- Closes a plastic ball cage from below, so that balls, spring and shaft stay in it.
- Heights count from the lower ball track, which this part must not touch. The cage's underside is at 2.5.
- Balls: Ø7.5, centres at 3.75, 12 on radius 24.5 and 24 on radius 31.7, staggered by 7.5°. They roll freely and need about 0.2 of vertical play.
- Six M2 countersunk screws, heads Ø4.5, on radius 18.5, midway between inner balls. Nothing may stand proud below.
- A wave spring, Ø24 to Ø30, pushes down on the upper face with 27 N, and 37 N when the table locks.
- A Ø7.9 shaft passes through the middle, guided by the cage.
- Cage rim: Ø91. Light oil, some dust; 1,000 a year.

The plate has only 2.5 mm of height, and a spring pushes on it inside the screw circle. Aluminium is some 25 times as stiff as acetal, so a thin plate stays flat. I turn it and drill the pockets from above. Hard anodising stands the rubbing of balls and spring.

- Thickness 2.2 leaves 0.3 over the track.
- Each pocket is Ø7.6 and narrows to a Ø5 hole. Its edge would meet the ball √(7.5² − 5²)/2 = 2.8 below the centre; I set it 0.2 lower, which gives the play.
- Countersinks of Ø4.7 sink the screw heads about 0.1.
- The Ø9 bore stands clear of the shaft, which the cage alone guides.
- Outside Ø90, just within the cage's rim.

CAD program (build123d, mm):

```python
"""Cage plate. z = 0 is its underside, 0.3 above the lower ball track; the Z_ heights count from the unit's mounting face, 25 below that track."""

import math
from build123d import *

BASE_H = 12
BODY_H = 13
BALL_D = 7.5
BODY_D = 90
Z_BODY = BASE_H
Z_TRACK = Z_BODY + BODY_H
Z_BALLS = Z_TRACK + BALL_D / 2
Z_SKIRT = Z_TRACK + BALL_D
SEAM = 0.2
CLEARANCE = {2: 2.4, 3: 3.4, 4: 4.5}
DRILL_ANGLE = 140
BALL_ROWS, BALLS_IN_ROW = (24.5, 31.7), (12, 24)  # radii and counts of two staggered rows
CAGE_T = 4.5
CAGE_PLATE_T = 2.2
POCKET_D, LIP_D, POCKET_ANGLE, CAGE_FLOAT = 7.6, 5, 118, 0.2
CAGE_SCREW_M = 2
CAGE_SCREW_R = 18.5
CAGE_SCREW_COUNT = 6
CAGE_SCREW_CSK = 4.7
Z_CAGE = Z_SKIRT - 0.5 - CAGE_T
LIP_RISE = math.sqrt(BALL_D**2 - LIP_D**2) / 2  # from a ball's centre to where a lip meets it
PLATE_LIP_DEPTH = Z_CAGE - Z_BALLS + LIP_RISE + CAGE_FLOAT
CAGE_PLATE_BORE = 9
CAGE_SCREW_ANGLES = [180 / BALLS_IN_ROW[0] + k * 360 / CAGE_SCREW_COUNT for k in range(CAGE_SCREW_COUNT)]


def polar(r, angle):
    return r * math.cos(math.radians(angle)), r * math.sin(math.radians(angle))


def drill_point(d, angle=DRILL_ANGLE):
    return d / 2 / math.tan(math.radians(angle / 2))


CAGE_PLATE_OUTSIDE = [(BODY_D / 2 - SEAM, 0), (BODY_D / 2, SEAM), (BODY_D / 2, CAGE_PLATE_T - SEAM), (BODY_D / 2 - SEAM, CAGE_PLATE_T)]
CAGE_PLATE_INSIDE = [(CAGE_PLATE_BORE / 2, 0), (CAGE_PLATE_BORE / 2, CAGE_PLATE_T)]


def half_section(outside, bore):
    """The sketch of a turned piece, right of its axis."""
    with BuildSketch(Plane.XZ, mode=Mode.PRIVATE) as section:
        Polygon(*outside, *reversed(bore), align=None)
    return section.sketch


def from_below(r, angles, z=0):
    return [Location((*polar(r, a), z), (180, 0, 0)) for a in angles]


BALL_PLACES = [polar(r, (k + row / 2) * 360 / count) for row, (r, count) in enumerate(zip(BALL_ROWS, BALLS_IN_ROW)) for k in range(count)]


def ball_pocket(lip_depth):
    """Down from z = 0: the pocket, the cone that its drill leaves, and the narrower hole whose edge is the lip."""
    cone = drill_point(POCKET_D - LIP_D, POCKET_ANGLE)
    wall = [(LIP_D / 2, -CAGE_T), (LIP_D / 2, -lip_depth), (POCKET_D / 2, cone - lip_depth), (POCKET_D / 2, 0)]
    with BuildPart(mode=Mode.PRIVATE) as pocket:
        revolve(half_section(wall, [(0, -CAGE_T), (0, 0)]), Axis.Z)
    return pocket.part


with BuildPart() as plate:
    revolve(half_section(CAGE_PLATE_OUTSIDE, CAGE_PLATE_INSIDE), Axis.Z)
    with Locations(*[(x, y, CAGE_PLATE_T) for x, y in BALL_PLACES]):
        add(ball_pocket(PLATE_LIP_DEPTH), mode=Mode.SUBTRACT)
    with Locations(*from_below(CAGE_SCREW_R, CAGE_SCREW_ANGLES)):
        CounterSinkHole(CLEARANCE[CAGE_SCREW_M] / 2, CAGE_SCREW_CSK / 2, counter_sink_angle=90)

result = plate.part
```
